This part closes the rear of a servo motor, carries the rear bearing and holds the position encoder and its cover. z is measured from the motor's mounting face, toward the rear.
- Housing: face at z = 111.5, bore 122, outline of four 88 wide panels, 130 across, on a 129 tube. M6 threads on a 138 circle at 34.5° and every 90°; a 3 mm dowel at -34.5°, 4 proud.
- Bearing 20 x 47 x 14 from z = 102, 220 N radial. It must slide as the shaft warms. A wave washer behind it needs 1.5 mm.
- Shaft neck: 14.
- Cover: seat at z = 121.5, bore 86, M4 screws on a 105 circle at 50°, 135°, 225° and 315°.
- Encoder mount: seat at z = 126, M3 screws on a 52 circle at 60°, 180° and 300°.
- Wiring fills the space up to z = 105 outside a diameter of 75.
- The housing joint keeps out water jets. 20,000 a year.

Light loads and many small features suit a die casting in A380, with thin walls and little stock on the turned seats.

The bearing pocket is 47.02 mm, so the outer ring slides. Its floor lies at z = 117.5, which leaves the washer its 1.5 mm. The hub hangs from a web 3.5 mm thick. Four 3 mm ribs stiffen the web, and each runs into the boss of a cover screw, so one shape does both jobs. Pockets in the back of the rim keep its walls even where the panels would be solid.

The rim drops to z = 118 under each M6 head. A 5 mm spigot enters the housing, with an O-ring groove that leaves 1.15 mm for 1.5 mm cord. A short ring centres the cover with 0.06 mm of play, and three bosses 7 mm across rise to the encoder mount.

The part in build123d (millimetres):

```python
"""Rear shield."""

from functools import cache
from math import cos, radians, sin, tan
from build123d import *

FRAME = 130
HOUSING_REAR = 111.5
LUG_REAR = 118
SHIELD_REAR = 121.5
PANEL_W, PANEL_CORNER_R, TUBE_D = 88, 5, 129
TIE_CIRCLE = 138
TIE_ANGLE = 34.5
TIE_HOLE_D = 6.6
LUG_X, LUG_Y, LUG_R, LUG_EDGE_R = 50, 30, 6, 1  # the lowered corner under each rear screw
EDGE_R, RIM_EDGE_R = 2, 1.5
DRAFT, CORE_DRAFT, STOCK, ROOT_R, RIB_T = 1, 3, 0.5, 1, 3
LEAD_IN = 0.5
RELIEF_CIRCLE, RELIEF_WALL, RELIEF_FROM, RELIEF_R, RELIEF_DEPTH = 118, 2.8, 9, 1.3, 4  # pockets in the back of the rear shield
REAR_BORE_D = 122
SPIGOT_PLAY = 0.08
SPIGOT_L = 5
SPIGOT_WALL = 3.5
GLAND_W = 2.15
GLAND_DEPTH = 1.15
GLAND_FROM = 1.2
DOWEL_HOLE_D = 3.1
DOWEL_HOLE_DEPTH = 4.5
REAR_BEARING, REAR_BEARING_Z = (20, 47, 14, 28.6), 102
REAR_HUB_D, REAR_HUB_END, REAR_WEB_Z, REAR_HOLE_D, REAR_SLIDE_PLAY = 54, 101, 118, 15, 0.02
WAVE_FITTED = 1.5
REAR_POCKET_FLOOR = REAR_BEARING_Z + REAR_BEARING[2] + WAVE_FITTED
TAP_DRILL = {3: 2.5, 4: 3.3, 6: 5}
DRILL_POINT = 140
COVER_THREAD = (4, 7.5, 9)
MOUNT_THREAD = (3, 6.5, 7.5)
COVER_PILOT_D = 86
COVER_PILOT_H = 3
COVER_PILOT_WALL = 3
COVER_PLAY = 0.06
EAR_CIRCLE = 105
EAR_ANGLES = (50, 135, 225, 315)
EAR_W = 10
EAR_BOSS_D, EAR_BOSS_END, CORE_PIN_D = 7.5, 110, 3.6
MOUNT_Z = 126
MOUNT_CIRCLE, MOUNT_BOSS_D, MOUNT_FIRST = 52, 7, 60
BASE = (Align.CENTER, Align.CENTER, Align.MIN)
TOP = (Align.CENTER, Align.CENTER, Align.MAX)


def polar(radius, angle):
    return radius * cos(radians(angle)), radius * sin(radians(angle))


def lean(height, angle=DRAFT):
    """How far a drafted wall moves over that height."""
    return height * tan(radians(angle))


TIE_SPOTS = [polar(TIE_CIRCLE / 2, TIE_ANGLE + 90 * k) for k in range(4)]
DOWEL_SPOT = polar(TIE_CIRCLE / 2, -TIE_ANGLE)
EAR_SPOTS = [polar(EAR_CIRCLE / 2, angle) for angle in EAR_ANGLES]
MOUNT_SPOTS = [polar(MOUNT_CIRCLE / 2, MOUNT_FIRST + 120 * k) for k in range(3)]


def section(points, rounds=None):
    """Half a section of a round piece from (radius, z) points; rounds gives corners, by their number, a radius."""
    with BuildSketch(Plane.XZ) as sketch:
        Polygon(*points, align=None)
        for number, radius in (rounds or {}).items():
            fillet(sketch.vertices().sort_by_distance(points[number])[0], radius)
    return sketch.sketch


def ring_section(inner_d, outer_d, z0, z1):
    return section([(inner_d / 2, z0), (outer_d / 2, z0), (outer_d / 2, z1), (inner_d / 2, z1)])


def drilled(d, depth, tapped_d=None, tapped_depth=0):
    """A blind hole from z = 0 down with the drill's point, and its thread at the major diameter."""
    mouth = [(tapped_d / 2, 0), (tapped_d / 2, -tapped_depth), (d / 2, -tapped_depth)] if tapped_d else [(d / 2, 0)]
    with BuildPart(mode=Mode.PRIVATE) as hole:
        revolve(section([(0, 0), *mouth, (d / 2, -depth), (0, -depth - d / 2 / tan(radians(DRILL_POINT / 2)))]), Axis.Z)
    return hole.part


def tapped(size, tapped_depth, drilled_depth):
    return drilled(TAP_DRILL[size], drilled_depth, size, tapped_depth)


def facing(z, spots, way=1):
    """Places on a face at z that looks toward +Z (way 1) or -Z (way -1)."""
    return [Location((x, y, z), (0 if way > 0 else 180, 0, 0)) for x, y in spots]


def down(z):
    """The plane at z seen from -Z, for what is extruded that way."""
    return Plane((0, 0, z), x_dir=(1, 0, 0), z_dir=(0, 0, -1))


def cores(sketch, depth, angle, root_r):
    """The die's steel in each face of the sketch: drafted, and rounded where it forms the floor."""
    solids = []
    for face in sketch.faces():
        plane = Plane(face)
        with BuildPart(mode=Mode.PRIVATE) as core:
            extrude(face, depth)
            draft(core.faces().sort_by(Axis.Z)[1:-1], plane, angle)
            fillet(core.faces().sort_by(Axis(plane.origin, plane.z_dir))[-1].edges(), root_r)
        solids.append(core.part)
    return solids


def body_outline(z):
    """Four panels on a tube: the recessed corners leave room for the mounting bolts."""
    with BuildSketch(Plane.XY.offset(z)) as sketch:
        RectangleRounded(FRAME, PANEL_W, PANEL_CORNER_R)
        RectangleRounded(PANEL_W, FRAME, PANEL_CORNER_R)
        Circle(TUBE_D / 2)
        fillet(sketch.vertices().filter_by(lambda v: abs(Vector(v).length - TUBE_D / 2) < 0.01), ROOT_R)
    return sketch.sketch


def spigot_path(bore_d, face_z, way):
    """The turned outline of a spigot, from its end to the joint face; way is the side that it points to."""
    r, end = (bore_d - SPIGOT_PLAY) / 2, face_z + way * SPIGOT_L
    return [(r - LEAD_IN, end), (r, end - way * LEAD_IN), (r, face_z)]


def gland(bore_d, face_z, way):
    """Root diameter and both flanks of the O-ring groove on a spigot."""
    return bore_d - 2 * GLAND_DEPTH, *sorted((face_z + way * GLAND_FROM, face_z + way * (GLAND_FROM + GLAND_W)))


REAR_SPIGOT = (REAR_BORE_D, HOUSING_REAR, -1)
CLEAR_R = FRAME * 0.7  # beyond the corners of every piece


def rear_reliefs():
    """Two pockets behind each panel keep the rim's walls even"""
    with BuildSketch(down(SHIELD_REAR)) as sketch:
        with PolarLocations(0, 4):
            for y0, y1 in ((RELIEF_FROM, PANEL_W / 2 - RELIEF_WALL), (RELIEF_WALL - LUG_Y, -RELIEF_FROM)):
                with Locations((FRAME / 4, y0)):
                    Rectangle(FRAME / 4 - RELIEF_WALL, y1 - y0, align=Align.MIN)
        Circle(RELIEF_CIRCLE / 2, mode=Mode.SUBTRACT)
        fillet(sketch.vertices(), RELIEF_R)
    return sketch.sketch


@cache
def rear_shield_casting():
    parting = HOUSING_REAR - STOCK
    spigot_end, hub_end, land = parting - SPIGOT_L, REAR_HUB_END - STOCK, SHIELD_REAR + STOCK
    wall_r, seat_r = REAR_BORE_D / 2 - SPIGOT_WALL, REAR_BEARING[1] / 2 - STOCK / 2
    land_r, pilot_r, hub_r = (EAR_CIRCLE + EAR_W) / 2, COVER_PILOT_D / 2, REAR_HUB_D / 2
    with BuildPart() as casting:
        # rim, lowered under each screw head
        extrude(body_outline(parting), SHIELD_REAR - parting, taper=DRAFT)
        with BuildSketch(Plane.XY.offset(LUG_REAR)):
            with PolarLocations(0, 4):
                with Locations((LUG_X, LUG_Y)):
                    RectangleRounded(FRAME / 4, FRAME / 4, LUG_R, align=Align.MIN)
        extrude(amount=SHIELD_REAR - LUG_REAR, taper=-CORE_DRAFT, mode=Mode.SUBTRACT)
        fillet(casting.edges().group_by(Axis.Z)[-1], RIM_EDGE_R)
        lug_edges = casting.faces().filter_by_position(Axis.Z, LUG_REAR - 0.01, LUG_REAR + 0.01).filter_by(Plane.XY).edges()
        fillet(lug_edges.filter_by(lambda e: min(abs(e.center().X), abs(e.center().Y)) > PANEL_W / 2 - PANEL_CORNER_R), LUG_EDGE_R)
        add(cores(rear_reliefs(), RELIEF_DEPTH, 2 * CORE_DRAFT, 0.6), mode=Mode.SUBTRACT)
        # land and pilot for the cover, bosses for the spring mount
        revolve(section([(land_r + STOCK, SHIELD_REAR), (land_r, land), (pilot_r + 1.5 * STOCK, land), (pilot_r + STOCK, SHIELD_REAR + COVER_PILOT_H),
                         (pilot_r - COVER_PILOT_WALL, SHIELD_REAR + COVER_PILOT_H), (pilot_r - COVER_PILOT_WALL - STOCK, SHIELD_REAR)]), Axis.Z)
        with Locations(*facing(SHIELD_REAR, MOUNT_SPOTS)):
            Cone(MOUNT_BOSS_D / 2 + STOCK, MOUNT_BOSS_D / 2, MOUNT_Z + STOCK - SHIELD_REAR, align=BASE)
        # spigot and bearing hub
        revolve(section([(0, parting), (REAR_BORE_D / 2 + STOCK + lean(SPIGOT_L, CORE_DRAFT), parting), (REAR_BORE_D / 2 + STOCK, spigot_end),
                         (wall_r, spigot_end), (wall_r - lean(EAR_BOSS_END - spigot_end, CORE_DRAFT), EAR_BOSS_END),
                         (hub_r + lean(EAR_BOSS_END - hub_end, CORE_DRAFT), EAR_BOSS_END), (hub_r, hub_end), (0, hub_end)]), Axis.Z)
        revolve(section([(0, hub_end), (seat_r, hub_end), (seat_r - lean(REAR_POCKET_FLOOR - hub_end, 2.3), REAR_POCKET_FLOOR - STOCK),
                         (0, REAR_POCKET_FLOOR - STOCK)], {2: ROOT_R}), Axis.Z, mode=Mode.SUBTRACT)
        # four bays between ribs, each rib ending in the cored boss of a cover screw
        with BuildSketch(Plane.XY.offset(EAR_BOSS_END), mode=Mode.PRIVATE) as bays:
            Circle(wall_r - STOCK / 2)
            Circle(hub_r + 2 * STOCK, mode=Mode.SUBTRACT)
            with Locations(*[Rot(Z=angle) * Pos(EAR_CIRCLE / 2) for angle in EAR_ANGLES]):
                Rectangle(EAR_CIRCLE / 2, RIB_T, align=(Align.MAX, Align.CENTER), mode=Mode.SUBTRACT)
                Circle(EAR_BOSS_D / 2, mode=Mode.SUBTRACT)
                Rectangle(EAR_BOSS_D, EAR_BOSS_D, align=(Align.MIN, Align.CENTER), mode=Mode.SUBTRACT)
            fillet(bays.vertices().filter_by(lambda v: not 0 < Vector(v.X, v.Y).length - EAR_CIRCLE / 2 < 1), EDGE_R + 0.5)
        add(cores(bays.sketch, REAR_WEB_Z - EAR_BOSS_END, CORE_DRAFT, ROOT_R), mode=Mode.SUBTRACT)
        with Locations(*facing(land, EAR_SPOTS)):
            Cone(CORE_PIN_D / 2 - lean(COVER_THREAD[2], CORE_DRAFT), CORE_PIN_D / 2, COVER_THREAD[2], align=TOP, mode=Mode.SUBTRACT)
    return casting.part


REAR_POCKET_R = (REAR_BEARING[1] + REAR_SLIDE_PLAY) / 2
REAR_POCKET_PATH = [(REAR_POCKET_R + LEAD_IN, REAR_HUB_END), (REAR_POCKET_R, REAR_HUB_END + LEAD_IN), (REAR_POCKET_R, REAR_POCKET_FLOOR)]
COVER_PILOT_R = (COVER_PILOT_D - COVER_PLAY) / 2
COVER_PILOT_PATH = [(COVER_PILOT_R - LEAD_IN, SHIELD_REAR + COVER_PILOT_H), (COVER_PILOT_R, SHIELD_REAR + COVER_PILOT_H - LEAD_IN), (COVER_PILOT_R, SHIELD_REAR)]


@cache
def make_rear_shield():
    spigot = spigot_path(*REAR_SPIGOT)
    end, inside_r = spigot[0][1], REAR_BORE_D / 2 - 2 * SPIGOT_WALL
    root_d, *flanks = gland(*REAR_SPIGOT)
    with BuildPart() as shield:
        add(rear_shield_casting())
        # joint face, spigot, O-ring groove and bearing pocket
        revolve(section([(inside_r, end), *spigot, (CLEAR_R, HOUSING_REAR), (CLEAR_R, end - 1), (inside_r, end - 1)]), Axis.Z, mode=Mode.SUBTRACT)
        revolve(ring_section(root_d, REAR_BORE_D, *flanks), Axis.Z, mode=Mode.SUBTRACT)
        revolve(section([(0, REAR_HUB_END - 1), (inside_r, REAR_HUB_END - 1), (inside_r, REAR_HUB_END), *REAR_POCKET_PATH,
                         (REAR_HOLE_D / 2, REAR_POCKET_FLOOR), (REAR_HOLE_D / 2, SHIELD_REAR), (0, SHIELD_REAR)]), Axis.Z, mode=Mode.SUBTRACT)
        # seats of the cover and the spring mount
        revolve(section([*COVER_PILOT_PATH, (CLEAR_R, SHIELD_REAR), (CLEAR_R, SHIELD_REAR + COVER_PILOT_H)]), Axis.Z, mode=Mode.SUBTRACT)
        split(bisect_by=Plane.XY.offset(MOUNT_Z), keep=Keep.BOTTOM)
        with Locations(*facing(LUG_REAR, TIE_SPOTS)):
            Hole(TIE_HOLE_D / 2, LUG_REAR - HOUSING_REAR)
        with Locations(*facing(SHIELD_REAR, EAR_SPOTS)):
            add(tapped(*COVER_THREAD), mode=Mode.SUBTRACT)
        with Locations(*facing(MOUNT_Z, MOUNT_SPOTS)):
            add(tapped(*MOUNT_THREAD), mode=Mode.SUBTRACT)
        with Locations(*facing(HOUSING_REAR, [DOWEL_SPOT], -1)):
            add(drilled(DOWEL_HOLE_D, DOWEL_HOLE_DEPTH), mode=Mode.SUBTRACT)
    return shield.part


result = make_rear_shield()
```
